On a robot arm, a tube enters a cast housing and is held by screws round the joint. This cover hides the screws and keeps water out of the seam.
- The housing is 100 mm across and steps down to a neck of 94 mm, 25 mm long. The tube, 85 mm across, comes out of the neck's end.
- Eight countersunk M5 screws lie flush in the neck, 13 mm from the step.
- The cover may be 110 mm across at most, and may reach 10 mm along the tube.
- It must come off by hand and go back many times, without glue or clips.
- Outdoors, 0 to 50 °C, with sun and splashes.
- 200 a year.

No glue and no clips means that the cover has to hold itself, so it is an elastic band. EPDM stands sun and weather, and a simple two-part press mould is affordable for 200 a year.

Both bores are made 2 % smaller than what they sit on: 92.1 mm for the neck and 83.3 mm for the tube. That stretch keeps the band in place and closes both edges. The wide part covers the whole neck with its screws. A 3 mm lip then grips the tube and shuts the seam at the neck's end.

As moulded, the band is 100 mm across at the step and swells to 104 mm over the neck. Stretched into place, it grows to about 102 and 106 mm: it stands 0.9 mm proud of the housing all round, and stays within the 110 mm allowed. It tapers down towards the tube, but ends in a square edge 3.8 mm high, on which things can still catch. Overall it is 29 mm long.

The part in OpenSCAD (millimetres):

```openscad
// Tube band.

$fn = 192;

upper_tube = 85;

// Tube socket
neck = 94;
depth = 24;
shoulder = 1;
band = 28;
band_d = 104;

// Stretched 2 % over neck and tube, it covers the screws and the seam.
// The housing's step lies at z = 1, and the tube runs toward -z.
module tube_band() {
    r = 0.98 * neck / 2;
    tube_r = 0.98 * upper_tube / 2;
    out = band_d / 2;

    rotate_extrude()
        polygon([
            [r, shoulder],
            [out - 2, shoulder],
            [out, -3],
            [out - 0.5, -19],
            [upper_tube / 2 + 3, -band],
            [tube_r, -band],
            [tube_r, -depth - 1],
            [r, -depth]
        ]);
}

tube_band();
```
